Between the lid and rim of a motor controller's box on an open boat, something must stop rain and spray. The rim is 105 by 72 mm outside, with walls 2.5 mm thick and corner posts that reach 8.5 mm in from each side. Taken from the box's centre, four screws stand at 48 mm across and 31.5 mm along, each inside a round stop 5.2 mm in diameter. The stops hold lid and rim 1.35 mm apart. The lid comes off now and then for service, and the seal has to stay with it. The workshop builds five boxes a year.

The stops fix the gap, so the sheet's thickness sets the squeeze. Foam 2 mm thick is pressed to 1.35 mm, or by 32.5%. That leaves room for an uneven printed rim without loading the lid much. The foam is soft EPDM with closed cells, as open ones would soak water through.

The gasket copies the whole rim, walls and corner posts alike. At each screw it has a 5.4 mm hole, 0.1 mm clear of the stop all round. That leaves at least 1.3 mm of foam between the hole and the inside of the box, so water that follows a screw is still kept out.

It is one closed frame, with no corner joints, glued to the lid. Strips only 2.5 mm wide are hard to cut by hand. A laser cuts them cleanly, holes first while the sheet still lies flat, and five a year need no die. The sheet must hold no neoprene or PVC, which give off hydrogen chloride under the laser.

CAD program (FreeCAD, mm):

```python
"""Drive gasket."""

import FreeCAD as App
import Part
from FreeCAD import Vector

BOX_WALL = 2.5
BOX_SCREW_IN = 4.5
DRIVE_BOX = (105, 72)
LID_FOAM_T = 2
LID_STOP_D = 5.2


def corners(size, inset):
    return [(x * (size[0] / 2 - inset), y * (size[1] / 2 - inset)) for x in (-1, 1) for y in (-1, 1)]


def centred_box(length, width, height, x=0, y=0):
    return Part.makeBox(length, width, height, Vector(x - length / 2, y - width / 2, 0))


def rounded_box(length, width, height, radius, x=0, y=0):
    box = centred_box(length, width, height, x, y)
    upright = [e for e in box.Edges if e.BoundBox.ZLength > height / 2]
    return box.makeFillet(radius, upright)


def box_rim(size, height, holes):
    """The section of a box's walls and corner posts, extruded to height."""
    room = centred_box(size[0] - 2 * BOX_WALL, size[1] - 2 * BOX_WALL, height)
    for x, y in corners(size, 2.5):
        room = room.cut(rounded_box(12, 12, height, 3.5, x, y))
    rim = rounded_box(size[0], size[1], height, 1.5).cut(room)
    for x, y in corners(size, BOX_SCREW_IN):
        rim = rim.cut(Part.makeCylinder(holes / 2, height, Vector(x, y, 0)))
    return rim


size = DRIVE_BOX

result = box_rim(size, LID_FOAM_T, holes=LID_STOP_D + 0.2)
Part.show(result)
```
